A patient's elbow lies in a fixed sheet-metal trough on a therapy robot, and needs a soft lining there. Inside, the trough is 102.7 mm wide and 64 mm long. Its floor is 32.3 mm below the forearm's axis, its walls rise 20 mm above the axis, and the bends between them have a radius of 28.3 mm. The walls' corners are rounded to 8 mm. Four sunk screw heads and two pin ends lie in the floor. Elbows are up to 85 mm wide and lean with up to 100 N, down or sideways, while a strap holds the arm in. The forearm's own lining ends 6 mm ahead of the trough. The room is dry and heated; ten linings a year.

Skin mustn't meet the sheet's edges or the screws, and an 85 mm elbow must still fit. Closed-cell foam 4 mm thick leaves 94.7 mm between the walls, about 5 mm to spare on each side of the largest arm.

I cut it flat and roll it warm over a form, so that it keeps the trough's bends and doesn't pull off the wall. The back is adhesive.

The pad runs unbroken over the floor, which covers screws and pins without holes for dirt. It stands 4 mm past every edge, making it 72 mm long with rims 24 mm above the axis, so an arm that slides over the rim meets foam first. Its corners grow to 12 mm to keep that overhang even, and 2 mm remain to the forearm's lining. On the flat floor, 100 N spreads to about 0.03 MPa.

The model, in FreeCAD:

```python
"""Elbow pad."""

import FreeCAD as App
import Part
from FreeCAD import Vector

RING_R = 100
NECK_TOP = -47
SADDLE_T = 10
SPLINT_T = 2.66
PAD_T = 4
CUFF_T = 2
SADDLE_TOP = NECK_TOP + SADDLE_T
PAD_OVER = 4  # the pad stands past every edge of the trough
SPLINT_R, SPLINT_CORNER = 31, 8
ELBOW_L = 64
ELBOW_HALF = 54
ELBOW_RIM = 20

SPLINT_BOTTOM = SADDLE_TOP + CUFF_T


def trough(inset, length, top):
    half, bottom = ELBOW_HALF - inset, SPLINT_BOTTOM + inset
    body = Part.makeBox(2 * half, length, top - bottom, Vector(-half, -length / 2, bottom))
    edges = [e for e in body.Edges
             if abs(e.CenterOfMass.z - bottom) < 1e-4 and abs(e.CenterOfMass.y) < 1e-4]
    return body.makeFillet(SPLINT_R - inset, edges)


length = ELBOW_L + 2 * PAD_OVER
top = ELBOW_RIM + PAD_OVER

pad = trough(SPLINT_T, length, top)
corners = [e for e in pad.Edges
           if abs(e.CenterOfMass.z - top) < 1e-4 and abs(abs(e.CenterOfMass.y) - length / 2) < 1e-4]
pad = pad.makeFillet(SPLINT_CORNER + PAD_OVER, corners)
pad = pad.cut(trough(SPLINT_T + PAD_T, 2 * RING_R, RING_R))

result = pad.removeSplitter()
Part.show(result)
```
